- Needed: 4,000 a year of the threaded outlet through which a parts washer's steel tank is emptied.
- Datum: underside of the tank floor, on the drain's axis. The floor is 1.2 mm sheet with a 22.3 mm hole.
- A catalogue G3/8 plug screws in from below. Its thread is 12 mm long. Its 26 mm head carries an O-ring that seals on a flat face around the thread, and its hexagon reaches 11 mm below that face.
- Nothing may stand above the floor inside the tank, where it would hold back cleaner.
- A shelf lies 327 mm below the datum, and a 250 mm pail must fit under the plug. That leaves 66 mm of height for this part.
- It carries the plug's tightening torque, estimated at 15 Nm, and must stay tight under 168 mm of solvent or water-based cleaner.

A 1.2 mm floor is thinner than one pitch of G3/8 (1.337 mm), so the thread needs a body of its own. It is round throughout, so I turn it from bar. S235 welds readily to the steel floor.

A 22 mm spigot centres it in the hole with 0.15 mm clearance all round. The spigot is 1.2 mm long and ends flush with the inside of the floor, so it makes no dam. The 30 mm body bears on the underside and leaves its edge open for a fillet weld all round.

The body is 14 mm high. With the spigot that gives 15.2 mm of thread, so the 12 mm plug ends 3.2 mm below the floor's inside face. The lower face is flat to 29 mm diameter, inside a 0.5 mm chamfer, and so backs the whole 26 mm plug head. Under the plug 302 mm remain for the pail.

The model, in CadQuery:

```python
"""Drain boss. The origin is on the underside of the tank floor, and z points down, out of the tank."""

import cadquery as cq

TANK_T = 1.2
BOSS_D = 30
BOSS_H = 14
SPIGOT_D = 22
G38 = 16.66

r = BOSS_D / 2

result = (
    cq.Workplane("XY")
    .circle(r)
    .extrude(BOSS_H)
    .faces(">Z")
    .edges()
    .chamfer(0.5)
    .union(cq.Workplane("XY").workplane(offset=-TANK_T).circle(SPIGOT_D / 2).extrude(TANK_T))
    .cut(cq.Workplane("XY").workplane(offset=-TANK_T).circle(G38 / 2).extrude(TANK_T + BOSS_H))
)
```
